- Fixed stop for the hardened cam of a hand-operated 10 kV switch. It ends the cam's 120 degrees of travel both ways, and the blow is repeated at each operation.
- It stands between a steel bulkhead and a front plate, parallel to the cam's axis and 35 mm from it. Distances in mm from the bulkhead.
- The cam is 10 thick, at 88 to 98. Its curved slot is 20.6 wide.
- The front plate is 5 thick, its back at 122, with a hole of 14.3 for the pillar.
- A door catch 4 thick hangs in front of the plate on an M6 shoulder screw with a shoulder 8 x 5. It must swing without rubbing on the plate.
- A torsion spring, 44 across, surrounds the cam's axis.
- A hand can push 250 N on the lever, 515 from the axis: 250 × 515/35 = 3,680 N on the stop.
- Two in each station, 400 a year.

A soft pillar would be dented by the hardened cam, and the switch's end positions would drift. I turn it from tempered 42CrMo4. This steel hardens beside a weld, so the pillar is preheated before it is welded to the bulkhead.

The diameter is 20 mm. It fills the cam's slot with 0.6 mm to spare and stays 35 − 10 − 22 = 3 mm clear of the torsion spring.

Held at one end only, the pillar would spring under each blow. A spigot of 14 mm therefore sits in the front plate, and the shoulder behind it meets the plate's back. Supported at both ends, it bends under the hand's push with 3,680 × 93 × 29/122/785 = 104 MPa.

The spigot is 5.2 mm long and stands 0.2 mm out of the plate. The catch's shoulder screw seats on it rather than on the plate, and the catch swings free. Its M6 thread is 15 mm deep.

CAD program (OpenSCAD, mm):

```openscad
// Stop pillar. It takes the cam's blow at both ends of its travel. Its spigot sits in the front plate, and the door catch hangs on its end.

$fn = 96;

EDGE = 0.5; // chamfer on turned ends
GUIDE_TAPPED = 15;
BULKHEAD_Y = 168;
FRONT_PLATE_Y = 41;
PLATE_T = 5;
PILLAR_L = BULKHEAD_Y - FRONT_PLATE_Y - PLATE_T;
STOP_D = 20;
STOP_SPIGOT = [14, PLATE_T + 0.2]; // diameter, length
eps = 0.01;

spigot = STOP_SPIGOT[0];
length = STOP_SPIGOT[1];

// The pillar and its spigot, turned in one piece
module turned_body() {
    rotate_extrude()
        polygon([
            [0, 0],
            [STOP_D / 2, 0],
            [STOP_D / 2, PILLAR_L],
            [spigot / 2, PILLAR_L],
            [spigot / 2, PILLAR_L + length - EDGE],
            [spigot / 2 - EDGE, PILLAR_L + length],
            [0, PILLAR_L + length]
        ]);
}

difference() {
    turned_body();
    translate([0, 0, PILLAR_L + length - GUIDE_TAPPED])
        cylinder(d = 6, h = GUIDE_TAPPED + eps);
}
```
